A forklift carries fruit bins into the carrier and pushes them the last 300 mm, outer end held up, along two tracks, one each side, and I want one design for both. Coordinates are for the right side: x from the centre line, y along the machine from its middle.

The track lies on steel tubes whose tops are level. One, 50 wide and centred on x = 435, runs under the whole track. M5 threads wait at (435, -1300) and at x = 330, y = -450, 450, 1100 and 1395. A bin's feet run between x = 365 and 500, about 560 N on each, from y = -1230 to 1230. An aluminium guide is screwed down through the track at (538, ±450), and aluminium stops and lead-ins get welded to it.

Between y = 1230 and 1330 a steered tyre swings in as far as x = 525. People step on the outer edge at the negative end. Wet, with grit under the feet. Twenty a year.

Feet dragging grit would soon scrape paint off steel, so the track is bare aluminium, 5052-H32, which also takes the welded stops and lead-ins. The tube underneath carries the feet, so 3 mm is enough for them; the sheet only has to reach out 45 mm at most beside it.

It isn't enough for people. The outer edge stands 100 mm beyond the tube, and 1,000 N from a boot 80 mm out, shared by some 200 mm of sheet, would bend it to 80,000 / (200 x 3² / 6) = 267 MPa, where 5052-H32 yields at about 190. So I'm asking the frame's designer for a steel plate 10 thick and 95 wide under that edge, on each side of the machine, welded along the tube's outer side with its top level with the tube's and the upper seam ground flush, from y = -1325 to -760. The same step bends the plate to 80,000 / (200 x 10² / 6) = 24 MPa, and the sheet lies on it, all but its last 5 mm. Without that plate nobody may step there.

The blank is 2,745 long and runs from x = 305 to 560, wide enough for feet and guide together. Towards the far end it tapers in to x = 490 by y = 1160, which leaves 35 mm to the tyre. The last bin foot overhangs there by 10 mm, and its middle still stands over the tube.

Seven 5.5 mm holes take the M5 screws. Near the negative end the upper face gets a coat of coarse grit in epoxy, from x = 520 to the edge and y = -1325 to -780, because a wet boot would slip off the bare sheet sideways. The bins' feet stay 20 mm clear of it. Flush slots across the track would give a boot only a little grip lengthwise, and over the steel plate they would fill with mud, so there are none.

There are no folds or countersinks, so the same laser-cut blank turned over fits the left side. The coat goes on last, on the sanded upper face, once the stops and lead-ins are welded, as their heat would burn it.

CAD program (CadQuery, mm):

```python
"""Bin rail."""

import cadquery as cq

SIDES = (-1, 1)  # left, right; or near, far
CLEAR = {3: 3.4, 4: 4.5, 5: 5.5, 6: 6.6, 8: 9, 10: 10.2, 12: 13}
LOW_TUBE = 50
BAY = 900  # pitch of the cross tubes
MID_Y, END_Y = BAY / 2, 1.5 * BAY
FAR_POST_Y = 1100
SILL_X = 435
BIN_RAIL_X, BIN_RAIL_T, BIN_RAIL_NOTCH = (305, 560), 3, (490, 1080)
GUIDE_X = 520
GUIDE_HOLE = 18
RAIL_SCREW_X, SILL_SCREW_Y = 330, 50 - END_Y
AXLE_Y = 1500
PIVOT_BEAM_Y = AXLE_Y - 105

RAIL_SCREWS = [(SILL_X, SILL_SCREW_Y), *[(RAIL_SCREW_X, y) for y in (-MID_Y, MID_Y, FAR_POST_Y, PIVOT_BEAM_Y)]]

(inner, outer), (narrow, notch), near, far = BIN_RAIL_X, BIN_RAIL_NOTCH, LOW_TUBE / 2 - END_Y, PIVOT_BEAM_Y + LOW_TUBE / 2
rail = (
    cq.Workplane("XY")
    .polyline([(inner, near), (outer, near), (outer, notch), (narrow, notch + 80), (narrow, far), (inner, far)])
    .close()
    .extrude(BIN_RAIL_T)
    .edges("|Z")
    .fillet(5)
    .faces(">Z")
    .workplane(origin=(0, 0, 0))
    .pushPoints([*RAIL_SCREWS, *[(GUIDE_X + GUIDE_HOLE, s * MID_Y) for s in SIDES]])
    .hole(CLEAR[5])
)
# after welding, the upper face gets coarse grit in epoxy from x = 520 to the outer edge, y = -1325 to -780

result = rail
```
